A 40 mm motor drives a small ducted propeller 24 mm behind it. This part bridges the distance in the water that feeds the propeller. Datum: the motor cap's rear face, lengths rearward.
- Cap: 24.5 mm across at the face, with a central boss 9.97 mm across and 4 mm high. A shaft head, 7 mm across, stands on it up to 5.5 mm. Four M3 screws on an 18 mm circle reach 5.9 mm past the face.
- Propeller: front face at 24 mm, 12 mm across, bore 5 mm, with a slot 3 mm wide and 1.7 mm deep across the face.
- Propeller shaft: a head 6.97 mm across and 8 mm long, its shoulder at 14 mm, then a 4.97 mm shank. The head has two opposite flats, 6 mm apart, centred at 9.4 mm. It must not turn.
- It carries 0.87 N m and 48 N, both ways, in sea water.
- 800 a year are needed.

Water has to close in smoothly behind the motor, so the flank runs straight for 2.5 mm at 24.5 mm and then follows one arc down to the propeller's 12 mm. Face, bores and flank are turned in one chucking from 6061-T6, which keeps the propeller true to the cap. The part is anodised.

A 10 mm recess, 6 mm deep, fits the cap's boss and clears the shaft head by 0.5 mm. The propeller shaft drops in from the same end, until its head meets a shoulder at 14 mm. Two M3 × 8 set screws on its flats stop it from turning, and they end below the flank.

Torque leaves through a tongue milled on the rear face, 2.88 mm wide and 1.5 mm high. In the 1.7 mm slot its top stays clear, so the faces clamp. At 0.87 N m each half of the tongue carries 102 N on 5.25 mm², or 20 MPa. The four threads for the cap's screws are 6.8 mm deep.

CAD program (FreeCAD, mm):

```python
"""Hub."""

import math

import FreeCAD as App
import Part
from FreeCAD import Vector

EDGE = 0.3  # broken edges and lead-ins
M3 = 3
M3_PITCH = 0.5
BOSS_D, BOSS_L = 10, 4  # bore for the cap's boss, which centres the hub, and the boss's height
HUB_PCD = 18
HUB_SCREWS = 4
HEAD_L = 1.5
HUB_D, HUB_STRAIGHT = 24.5, 2.5
HUB_L, NECK_D = 24, 12
RECESS_DEPTH = BOSS_L + HEAD_L + 0.5
HUB_HOLE_DEPTH, HUB_THREAD = 7.6, 6.8
STUD_D = 5
STUD_HEAD_D = 7
STUD_HEAD_L = 8
STUD_HEAD_END = RECESS_DEPTH + STUD_HEAD_L
SET_SCREW_AT = 9.4
TONGUE_W = 2.88
TONGUE_H = 1.5


def hub_curve():
    """The hub's flank, from the motor to the propeller."""
    inward, rise = (HUB_D - NECK_D) / 2, HUB_L - HUB_STRAIGHT
    radius = (inward**2 + rise**2) / (2 * inward)  # upright where it leaves the straight part
    half = math.asin(rise / radius) / 2
    middle = Vector(HUB_D / 2 - radius * (1 - math.cos(half)), 0, HUB_STRAIGHT + radius * math.sin(half))
    return Part.Arc(Vector(HUB_D / 2, 0, HUB_STRAIGHT), middle, Vector(NECK_D / 2, 0, HUB_L)).toShape()


recess, socket, bore = BOSS_D / 2, STUD_HEAD_D / 2, STUD_D / 2
outline = Part.makePolygon([Vector(x, 0, z) for x, z in (
    (NECK_D / 2, HUB_L), (NECK_D / 2, HUB_L + TONGUE_H), (bore, HUB_L + TONGUE_H), (bore, STUD_HEAD_END), (socket, STUD_HEAD_END),
    (socket, RECESS_DEPTH + EDGE), (socket + EDGE, RECESS_DEPTH), (recess, RECESS_DEPTH), (recess, EDGE), (recess + EDGE, 0),
    (HUB_D / 2, 0), (HUB_D / 2, HUB_STRAIGHT))])
profile = Part.Face(Part.Wire([hub_curve()] + outline.Edges))
hub = profile.revolve(Vector(0, 0, 0), Vector(0, 0, 1), 360)

# The tongue that drives the propeller
for y in (-TONGUE_W / 2 - NECK_D, TONGUE_W / 2):
    hub = hub.cut(Part.makeBox(HUB_D, NECK_D, TONGUE_H, Vector(-HUB_D / 2, y, HUB_L)))

for i in range(HUB_SCREWS):
    angle = math.radians(45 + i * 360 / HUB_SCREWS)
    at = Vector(HUB_PCD / 2 * math.cos(angle), HUB_PCD / 2 * math.sin(angle), 0)
    hub = hub.cut(Part.makeCylinder(M3 / 2, HUB_THREAD, at))
    hub = hub.cut(Part.makeCylinder((M3 - M3_PITCH) / 2, HUB_HOLE_DEPTH, at))

hub = hub.cut(Part.makeCylinder(M3 / 2, 2 * HUB_D, Vector(-HUB_D, 0, SET_SCREW_AT), Vector(1, 0, 0)))

result = hub
Part.show(result)
```
